- Holds 500 mL over a filter membrane and leads filtrate into a bottle. Clear, marked.
- Heights from the membrane's seat.
- Membrane: 100 x 0.15 mm, heat-sealed over its outer 3 mm; spans under 2.5 mm. At most 5 mL may stay beneath it.
- HDPE collar below: top face at −3. Bore 22.2 mm at −16, widening 1.5° a side to −12.5, then 24 mm. Four slots on the centrelines, 1.65 mm wide, from −3 to −11. Between them, four windows 5 mm wide, top edge −5.3, centred 7 mm either side of the middle, front and back.
- Air leaves sideways at −20; filtrate must not reach it. Bottle rim at −26.5, bore 38.2 mm.
- Room: 130 mm across, 75 mm above the seat.
- Loads: 100 kPa across the membrane, 20 N sideways at the rim, 1 N·m.
- 500,000 a year, sterile, 4 to 40 °C.

Clear polystyrene seals to the membrane and is stiff at a 1.5 mm wall. The cup reaches 500 mL at 53 mm; its rim is at 64.5 mm.

Ring ribs, 1 mm wide with 1.9 mm gaps, carry the membrane. Eight drains cut them, and a cross spans the outlet, so no span exceeds 2.4 mm. The shallow grooves hold about 3.3 mL.

The spigot's taper is 0.25 mm larger than the bore and seals there. Hooks standing 0.4 mm past the 24 mm bore catch the windows. Four pointed keys reach the slots first and carry the torque. They run on as ribs under the floor, with a 5 mm radius at the bend, where the side load is worst. I estimate 33 MPa there against 40, to be tested.

The spout ends at −37.5, well below the air outlet. Injection moulding gates at the rim, so nothing is cut on the sterile side. The ticks are steps that draw downward.

The model, in CadQuery:

```python
"""Funnel."""

from math import radians, tan
import cadquery as cq

tick_l = 10
collar_wall, slide_draft = 1.5, 0.6
socket_r, collar_h = 12, 43.5
seal_r = 11.1
seal_z = 30.5
seal_taper = 1.5
slot_h = 8
window_x, window_w, window_z, window_h, window_play = 7, 5, 41.2, 3, 0.2
funnel_wall, funnel_h, rim_r, floor_edge = 1.5, 64.5, 60, 1.2
belly = ((51.5, -2), (55.5, 16), (57.5, 36), (59, 58))  # outer face, (r, z)
funnel_ticks = (6, 12, 17.5, 23, 28, 33, 38, 43, 48, 53)  # 50 to 500 mL
funnel_tick_angle, funnel_tick_depth, funnel_tick_run = 70, 0.1, 3
open_r = 47
ledge_r = 50.25
groove_outer, groove_inner, hub_wall = 0.5, 1, 2
ribs, first_rib_r, rib_w, rib_pitch, drains, drain_w = 15, 3.5, 1, 2.9, 8, 1.5
rib_draft, cross_t, cross_h = 5, 0.8, 2.5
spigot_bore_r, spigot_press, spigot_play, hook, hook_ramp = 9.8, 0.25, 0.1, 0.4, 2
keys = 4
key_t = 1.4
key_h = 7
key_point = 1.5
floor_rib_h, floor_rib_end, floor_rib_blend = 2.5, 0.8, 5
spout_r, spout_bore_r, spout_l, spout_taper = 4.7, 3.25, 37.5, 0.3
hub = groove_inner + hub_wall
hub_r, seat_z = socket_r + collar_wall + 0.5, collar_h + hub
snap_z = window_z - window_play - seat_z
lid_r = 62


def slope(degrees):
    return tan(radians(degrees))


def corner(point):
    """Selects the sketch's vertex at this point."""
    return cq.selectors.NearestToPointSelector((*point, 0))


def seal_radius(z):
    """The collar's sealing taper, as a radius, at this height above the collar's lower edge, which lies seat_z below the membrane's seat."""
    return seal_r + (z - seal_z) * slope(seal_taper)


def spline(points):
    return cq.Edge.makeSpline([cq.Vector(*point) for point in points])


def lines(*points):
    return cq.Wire.makePolygon([cq.Vector(*point) for point in points]).Edges()


def turn(body, angle):
    return body.rotate((0, 0, 0), (0, 0, 1), angle)


def round_ring(body, ring_r, radius):
    """Fillets the body's circular edge of radius ring_r."""
    return body.edges("%CIRCLE").filter(lambda e: abs(e.radius() - ring_r) < 1e-3).fillet(radius)


def belly_radius(z):
    """The outer face's radius at this height, by bisection along the curve."""
    side = spline(belly)
    low, high = 0.0, 1.0
    for _ in range(40):
        middle = (low + high) / 2
        if side.positionAt(middle).y < z:
            low = middle
        else:
            high = middle
    return side.positionAt(low).x


def funnel_scale():
    """Ticks as steps in the outer wall that run out downward, so that the cavity draws off them."""
    cutter = cq.Workplane("XZ")
    for z in funnel_ticks:
        r = belly_radius(z) - funnel_tick_depth
        cutter = cutter.polyline([
            (r, z), (r - funnel_tick_run * slope(slide_draft), z - funnel_tick_run),
            (lid_r, z - funnel_tick_run), (lid_r, z),
        ]).close()
    cutter = cutter.revolve(360, (0, 0, 0), (0, 1, 0))
    sector = cq.Workplane("XY").box(lid_r, tick_l, funnel_h, centered=(False, True, False))
    return turn(cutter.intersect(sector), funnel_tick_angle)


def funnel_key():
    """A pointed key that finds its slot before seal and snap grip, and runs on as a rib under the floor."""
    tip_z, root_r = -hub - key_h, spigot_bore_r + 1
    knee = (hub_r, -hub - floor_rib_h)
    # the rib sweeps into the key, where a side load on the cup bends it most
    side = (
        cq.Sketch()
        .polygon([
            (root_r, tip_z), (hub_r - 0.5, tip_z), knee, (ledge_r, belly[0][1] - floor_rib_end),
            (ledge_r + 0.3, -funnel_wall), (root_r, -funnel_wall), (root_r, tip_z),
        ])
        .vertices(corner(knee))
        .fillet(floor_rib_blend)
    )
    flank = [(0.25, tip_z), (key_t / 2 - 0.05, tip_z + key_point), (key_t / 2 + 0.1, 0)]
    section = (
        cq.Workplane("YZ")
        .polyline(flank + [(-x, z) for x, z in reversed(flank)])
        .close()
        .extrude(rim_r)
    )
    return cq.Workplane("XZ").placeSketch(side).extrude(key_t, both=True).intersect(section)


def snap_hooks():
    """Four ramped hooks on the spigot, one for each of the collar's windows."""
    root_r, crest_r = socket_r - 3 * spigot_play, socket_r + hook
    windows = (
        cq.Workplane("XY", origin=(0, 0, snap_z))
        .pushPoints([(window_x, 0), (-window_x, 0)])
        .box(window_w - 4 * window_play, 2 * hub_r, 2 * window_h)
    )
    return (
        cq.Workplane("XZ")
        .polyline([(root_r, snap_z - 0.3 - hook_ramp), (crest_r, snap_z - 0.3), (crest_r, snap_z), (root_r, snap_z)])
        .close()
        .revolve(360, (0, 0, 0), (0, 1, 0))
        .intersect(windows)
    )


def membrane_ribs():
    """Ring ribs that radial drains cut through."""
    rings = (
        cq.Sketch()
        .push([(first_rib_r + rib_w / 2 + k * rib_pitch, -funnel_wall / 2) for k in range(ribs)])
        .trapezoid(rib_w + 2 * funnel_wall * slope(rib_draft), funnel_wall, 90 - rib_draft)
    )
    bed = cq.Workplane("XZ").placeSketch(rings).revolve(360, (0, 0, 0), (0, 1, 0))
    top, bottom = drain_w / 2, drain_w / 2 - funnel_wall * slope(rib_draft)
    # each drain runs right across
    drain = (
        cq.Workplane("YZ")
        .polyline([(-top, 0), (-bottom, -funnel_wall), (bottom, -funnel_wall), (top, 0)])
        .close()
        .extrude(open_r, both=True)
    )
    for k in range(drains // 2):
        bed = bed.cut(turn(drain, k * 360 / drains))
    return bed


step_r, step_z = belly[-1]
tip_z, land_z, guide_z = seal_z - seat_z, collar_h - slot_h - seat_z, collar_h - slot_h + 1 - seat_z
tip_r, land_r = (seal_radius(z + seat_z) + spigot_press / 2 for z in (tip_z + 0.8, land_z))
guide_r = socket_r - spigot_play

# cup: stepped rim, bellied wall, membrane ledge, and a floor that falls to the middle
inner = ((ledge_r, 0), *[(r - funnel_wall, z) for r, z in belly[1:-1]], (step_r - funnel_wall, step_z + funnel_wall))
rim = lines(
    belly[-1], (rim_r - 0.1, step_z), (rim_r, funnel_h), (rim_r - funnel_wall, funnel_h),
    (rim_r - funnel_wall - 0.1, step_z + funnel_wall), inner[-1],
)
floor = lines(
    inner[0], (open_r, 0), (open_r - 0.1, -groove_outer), (socket_r, -groove_inner), (spout_bore_r, -groove_inner),
    # spout, which ends well below the vacuum port
    (spout_bore_r, -hub), (spout_bore_r + spout_taper, -spout_l), (spout_r, -spout_l), (spout_r + spout_taper, -hub),
    # spigot: lead-in, a sealing taper that passes the collar's lips untouched, and a guide
    (spigot_bore_r, -hub), (spigot_bore_r + 0.2, tip_z), (tip_r - 0.4, tip_z), (tip_r, tip_z + 0.8),
    (land_r, land_z), (guide_r - 0.1, guide_z), (guide_r, -hub),
    (hub_r, -hub), belly[0],
)
half = (
    cq.Sketch()
    .face(cq.Wire.assembleEdges([spline(belly), *rim, spline(inner), *floor]))
    .vertices(corner((spout_r + spout_taper, -hub))).fillet(funnel_wall / 3).reset()
    .vertices(corner((spigot_bore_r, -hub))).fillet(funnel_wall / 3).reset()
)
funnel = cq.Workplane("XZ").placeSketch(half).revolve(360, (0, 0, 0), (0, 1, 0))
funnel = round_ring(funnel, belly[0][0], floor_edge)
funnel = round_ring(funnel, ledge_r, 0.25)
funnel = funnel.union(membrane_ribs()).union(snap_hooks())

# a cross over the outlet carries the membrane's middle
bar = cq.Workplane("XY").rect(2 * first_rib_r + rib_w, cross_t).extrude(-cross_h)
cross = bar.union(turn(bar, 90))
funnel = funnel.union(turn(cross, 180 / drains))

key = funnel_key()
for k in range(keys):
    funnel = funnel.union(turn(key, k * 360 / keys))

result = funnel.cut(funnel_scale())
```
